This part joins the sintering furnace's upright lift ram to the plate under its table. We need one per furnace, 400 a year. Heights are from the ram's top face.

- **Ram:** stainless 304 tube, Ø24.88, bored 20 H7 to a depth of 10.5 mm. It may reach 175 °C.
- **Spring in the ram:** Ø18 outside. It pushes up against this part at −10 mm, with 72 to 101 N.
- **Lift plate:** Ø155, 5 mm thick, underside at +5 mm, bore 20 H7. It has three countersunk M4 holes at 18 mm radius, 120° apart.
- **Fibre table on that plate:** a recess of Ø20.2, 5 mm deep, by which it has to be centred too.

A hand caught under the plate's rim can push it up with 114 N. With the lift down, the pedestal's top is at −6 mm.

Spring and trapped hand both try to push this part out of the ram: 101 + 114 = 215 N, even if both peaks came together. A solid shank of Ø20.06 h7, 10 mm long, is pressed into the 20 H7 bore. At the tolerance limits 0.018 mm of interference is left: 193,000 × 0.018/20 × (1 − 20²/24.88²)/2 = 31 MPa, and 31 × π × 20 × 9 × 0.1 gives about 1.7 kN of grip. The shank's flat end seats the spring.

I turn it from 303 bar. 303 cuts easily and grows with heat like the 304 tube, so the press fit stays tight.

The Ø50 x 5 flange carries the plate and three M4 threads. If one screw takes the whole tilt from the rim, it sees 114 × 102.5/43 = 272 N, or 31 MPa.

A Ø19.96 spigot rises 9 mm above the flange: 5 mm centre the plate and 4 mm the table, with 1 mm of air above. Both ends have 0.5 mm lead-in chamfers.

The model, in CadQuery:

```python
"""Ram head. Pressed into the ram, it seats the spring and carries the lift plate; z = 0 is the underside of its flange."""

import cadquery as cq

LEAD_IN = 0.5
CLOSE_FIT = 0.04  # off the shaft
RAM_SEAT_D, RAM_SEAT, RAM_PRESS = 20, 10, 0.06
RAM_FLANGE_D, RAM_FLANGE_T, RAM_SPIGOT_D, RAM_SPIGOT_H = 50, 5, 20, 9

head = (
    cq.Workplane("XY")
    .circle(RAM_FLANGE_D / 2)
    .extrude(RAM_FLANGE_T)
    .faces("<Z")
    .workplane(origin=(0, 0, 0))
    .circle((RAM_SEAT_D + RAM_PRESS) / 2)
    .extrude(RAM_SEAT)
    .faces(">Z")
    .workplane(origin=(0, 0, 0))
    .circle((RAM_SPIGOT_D - CLOSE_FIT) / 2)
    .extrude(RAM_SPIGOT_H)
    .faces("<Z or >Z")
    .edges()
    .chamfer(LEAD_IN)
)

# plate screws
result = head.cut(
    cq.Workplane("XY")
    .polarArray(18, 90, 360, 3)
    .circle(4 / 2)
    .extrude(RAM_FLANGE_T)
)
```
